The lift of a stand-up wheelchair has a carriage on each of two upright rods. Something must stop each carriage mechanically if its limit switch fails. The two carriages are also set level against these stops at assembly.

- The rod is 20 mm in diameter and stands on a flat beam, whose top is the datum.
- In normal use the carriage's lower face comes down to 25 mm. It must be stopped 2 mm further on.
- That face is 40 × 44 mm round the rod, with a thin bush of 23 mm outside diameter flush in its middle, which mustn't take the load alone.
- Allow for the drive's peak of 2,400 N pressing down, and 500 N from the user.
- The place is open to dry room air and in plain view.
- Quantity: 20 a year.

A plain ring round the rod is enough, since the beam carries it and the rod keeps it in place. It needs no screw and can't slip out of adjustment.

Its length is what matters: 25 − 2 = 23 mm. Both rings of a chair are turned to the same length, so the carriages come level when they are run down on them.

The outside diameter is 30 mm, so the ring also bears on the carriage round the 23 mm bush. That contact alone is about 290 mm²; 2,900 N makes 10 MPa, little for aluminium 6061. The bore is 20.5 mm, which drops over the rod without marking it.

The ring is turned and parted off from bright bar, tumbled to break the edges, and anodised black, as it stays in view.

CAD program (FreeCAD, mm):

```python
"""Stop collar."""

import FreeCAD as App
import Part
from FreeCAD import Vector

ROD_D = 20
FINGER_GAP, OVERRUN = 25, 2  # stays open under and over the carriages; the stops lie so far past the stroke
CARRIAGE_H = (FINGER_GAP, 125)


def sleeve(outside, inside, length):
    piece = Part.makeCylinder(outside / 2, length)
    return piece.cut(Part.makeCylinder(inside / 2, length))


SPACERS = {  # outside, bore, length
    "stop collar": (30, ROD_D + 0.5, CARRIAGE_H[0] - OVERRUN),
}

result = sleeve(*SPACERS["stop collar"])
Part.show(result)
```
